This part pushes one staple out of a pocket stapler's magazine and then lifts the lever again. Sizes in mm from the hinge axis, x forward along the magazine, z up.

- Lever: its flat underside is 12.3 from the axis, tilted 1.3° nose-up from the magazine at rest. It swings down 4.9°. A 2.0 rivet holds the part there, 67 from the axis.
- Staple: 9.4 wide, legs' centres 9.1 apart, wire 0.5 along x; it stands between x = 73.0 and 73.5, top at z = 1.1.
- Magazine: guide 9.6 wide, exit gap 0.7 long, up to the inside of the front wall at x = 73.6, underside z = −4.4. The part leaves the guide for loading and must find it again.
- Cover: a tongue 3.0 wide, z = 3.6 to 4.2, crosses the part's path and limits the stroke both ways. The lifting force may bear on flange tops at z = 7.6, x = 22 to 40, 8.2 apart inside.
- Force: 100 N down; lift above 3 N at the staples' tops.
- 500,000 a year.

One strip of 0.45 mm spring steel does both jobs: hard enough for a blade, springy enough for a return leaf. It is stamped in a progressive die, with bends of 1.8 mm radius, four thicknesses, so that hard strip doesn't crack.

The blade is 9.3 mm wide in the 9.6 mm guide. Its corners are cut back 0.1 mm to find the guide, which leaves an edge of 9.1 mm, still over both legs' centres. At rest it stands 0.8 mm above the staple; it ends flush with the magazine's underside, 6.3 mm lower.

A window 3.2 mm wide and 6.9 mm high rides over the tongue and sets that stroke. Beside it 6.1 mm of metal remains: 100 / (6.1 × 0.45) = 36 N/mm².

Behind the riveted seat the leaf slopes down to the flange tops, where it is 10.4 mm wide to span them. A gap that widens from 2.2 to 7 mm towards the foot takes metal away where the bending moment is small, which evens out the stress.

The program draws the strip as it is made, before it is sprung into place. Made to the shape in which it sits at rest, the leaf would lift with only about 0.4 N at the staples' tops, not 3 N. So the leaf is bent down 3° further at its root and 10° further at its knee; it lifts with 4.1 N there.

With no spring in it, the blade would clear the next staple by only about 0.01 mm at the end of the stroke. Its bend under the lever is therefore opened by 0.8°, so that the blade bears on the magazine's front wall and takes one staple only.

The part in FreeCAD (millimetres):

```python
"""Driver. The blade with its window, a seat riveted under the lever, and the arched return leaf."""

from math import cos, hypot, radians, sin, tan

import FreeCAD as App
import Part
from FreeCAD import Vector

REST = 3  # the magazine rests this far above level
DRIVE = 4.9
FRONT = 73.6
COVER_T = 0.6
PERCH_Z = 7.6
TONGUE_Z = 3.6
BLADE_WINDOW_W = 3.2
LEVER_T = 0.8
SLOPE = 4.3
TOP = 13.1
LEVER_END = 75.7
DRIVER_T, DRIVER_R, BLADE_W = 0.45, 1.8, 9.3
LEAD_W, LEAD_L = 0.1, 1.0  # the blade's corners find the guide when the top is shut; its edge still stands over the staple's legs
BLADE_X, BLADE_LEAN, BLADE_DOWN = FRONT - 0.3, 4.2, 3.5  # square to its radius BLADE_DOWN above the edge
BLADE_FREE = 0.8  # degrees that it is sprung against the magazine's front wall, so that it takes one staple only
LEAF_ROOT, LEAF_KNEE, LEAF_FOOT, LEAF_TOE, LEAF_DROP = 63.5, 50.5, 37, 1.6, 8.5  # as it sits: along the lever, and degrees down from the root
ROOT_FREE, KNEE_FREE = 3, 10  # degrees bent further than it sits: it lifts with 4.1 N at the staples' tops
LEAF_W, GAP_FROM, GAP_TO, GAP_NARROW, GAP_WIDE = 10.4, 54.1, 40.5, 2.2, 7  # at the toe; a tapered gap, placed on the unsprung leaf, evens out the stress
RIVET_X = 67
RIVET_D = 2.0


def turned(x, z, angle):
    """A point swung upward about the hinge pin."""
    a = radians(angle)
    return x * cos(a) - z * sin(a), x * sin(a) + z * cos(a)


def rounded(corners):
    """A closed outline; a corner's third number is its radius."""
    points = [Vector(x, 0, z) for x, z, *_ in corners]
    lines, last = [], points[0]
    for start, corner, end, (_, _, *radius) in zip(points, points[1:], points[2:] + points[:1], corners[1:]):
        if radius:
            before = (corner - start).normalize()
            after = (end - corner).normalize()
            half = before.getAngle(after) / 2
            reach = radius[0] * tan(half)
            first, final = corner - before * reach, corner + after * reach
            middle = corner + (after - before).normalize() * (radius[0] * (1 / cos(half) - 1))
            lines += [Part.LineSegment(last, first), Part.Arc(first, middle, final)]
            last = final
        else:
            lines.append(Part.LineSegment(last, corner))
            last = corner
    lines.append(Part.LineSegment(last, points[0]))
    return Part.Wire([line.toShape() for line in lines])


def prism(corners, z, height):
    """A straight-sided outline in the XY plane, extruded upward from z."""
    points = [Vector(x, y, z) for x, y in corners]
    return Part.Face(Part.makePolygon(points + points[:1])).extrude(Vector(0, 0, height))


def upright_edges(shape):
    """The edges that run along Z."""
    return [e for e in shape.Edges if abs(e.tangentAt(e.FirstParameter).z) > 0.999]


def both_sides(corners):
    """An outline from its half on one side of the x axis."""
    return corners + [(x, -y) for x, y in reversed(corners)]


def bent(point, corner, angle):
    """A point of the strip swung about one of its bends."""
    x, z = turned(point[0] - corner[0], point[1] - corner[1], angle)
    return corner[0] + x, corner[1] + z


def driver_path():
    """Corners of the unsprung strip's middle plane, from the blade's edge to the leaf's toe, with the lever's flat level."""
    lean, seat = REST + BLADE_LEAN - SLOPE, TOP - LEVER_T - DRIVER_T / 2
    knee = (LEAF_KNEE, seat - (LEAF_ROOT - LEAF_KNEE) * tan(radians(LEAF_DROP)))
    foot = turned(LEAF_FOOT, PERCH_Z + DRIVER_T / 2 - 0.03, REST - SLOPE)
    shoulder = (BLADE_X / cos(radians(lean)) - seat * tan(radians(lean)), seat)
    edge, root, toe = turned(BLADE_X, -BLADE_DOWN, lean), (LEAF_ROOT, seat), (foot[0] - LEAF_TOE, foot[1] + 0.1)
    leaf = [bent(bent(corner, knee, KNEE_FREE), root, ROOT_FREE) for corner in (knee, foot, toe)]
    return [bent(edge, shoulder, BLADE_FREE), shoulder, root, *leaf]


def beside(path, gap):
    """Corners of a line that runs at a distance to the left of a path."""
    normals = []
    for (x0, z0), (x1, z1) in zip(path, path[1:]):
        length = hypot(x1 - x0, z1 - z0)
        normals.append(((z0 - z1) / length, (x1 - x0) / length))
    corners = []
    for (x, z), m, n in zip(path, normals[:1] + normals, normals + normals[-1:]):
        reach = gap / (1 + m[0] * n[0] + m[1] * n[1])
        corners.append((x + reach * (m[0] + n[0]), z + reach * (m[1] + n[1])))
    return corners


def blade_window():
    """Heights of the window's edges, along the blade from its edge."""
    low, high = (turned(BLADE_X, z, -BLADE_LEAN - swing) for z, swing in ((TONGUE_Z, 0), (TONGUE_Z + COVER_T, -DRIVE)))
    return low[1] + BLADE_DOWN, high[1] + BLADE_DOWN


def leaf_gap():
    return both_sides([(GAP_TO, GAP_WIDE / 2), (GAP_FROM, GAP_NARROW / 2)])


edge, shoulder, *_, foot, toe = path = driver_path()
low, high = blade_window()
blade = App.Placement(
    Vector(edge[0], 0, edge[1]),
    App.Rotation(
        Vector(0, 1, 0),
        Vector(shoulder[0] - edge[0], 0, shoulder[1] - edge[1]),
        Vector(shoulder[1] - edge[1], 0, edge[0] - shoulder[0]),
        "XZY",
    ),
)

# the bent strip; only the foot bends upward
inner, outer = (DRIVER_R,), (DRIVER_R + DRIVER_T,)
under = [p + r for p, r in zip(beside(path, DRIVER_T / 2), [(), inner, inner, inner, outer, ()])]
over = [p + r for p, r in zip(beside(path, -DRIVER_T / 2), [(), outer, outer, outer, inner, ()])]
driver = Part.Face(rounded(under + over[::-1])).extrude(Vector(0, LEAF_W, 0))
driver = driver.translated(Vector(0, -LEAF_W / 2, 0))

# its outline from above, and the gap in the leaf
outline = prism(
    both_sides([(toe[0] - 1, LEAF_W / 2), (foot[0], LEAF_W / 2), (LEAF_ROOT, BLADE_W / 2), (LEVER_END, BLADE_W / 2)]),
    0,
    TOP,
)
gap = prism(leaf_gap(), 0, TOP)
gap = gap.makeFillet(1, upright_edges(gap))
driver = driver.common(outline).cut(gap)

# the blade's lead-in corners and window
for side in (1, -1):
    lead = prism(
        [(side * (BLADE_W / 2 - LEAD_W), 0), (side * BLADE_W / 2, 0), (side * BLADE_W / 2, LEAD_L)],
        -DRIVER_T,
        2 * DRIVER_T,
    )
    lead.Placement = blade
    driver = driver.cut(lead)
window = Part.makeBox(BLADE_WINDOW_W, high - low, 2 * DRIVER_T, Vector(-BLADE_WINDOW_W / 2, low, -DRIVER_T))
window = window.makeFillet(0.2, upright_edges(window))
window.Placement = blade
driver = driver.cut(window)

# the rivet's hole
rivet_hole = Part.makeCylinder((RIVET_D + 0.1) / 2, TOP, Vector(RIVET_X, 0, 0))

result = driver.cut(rivet_hole).removeSplitter()
Part.show(result)
```
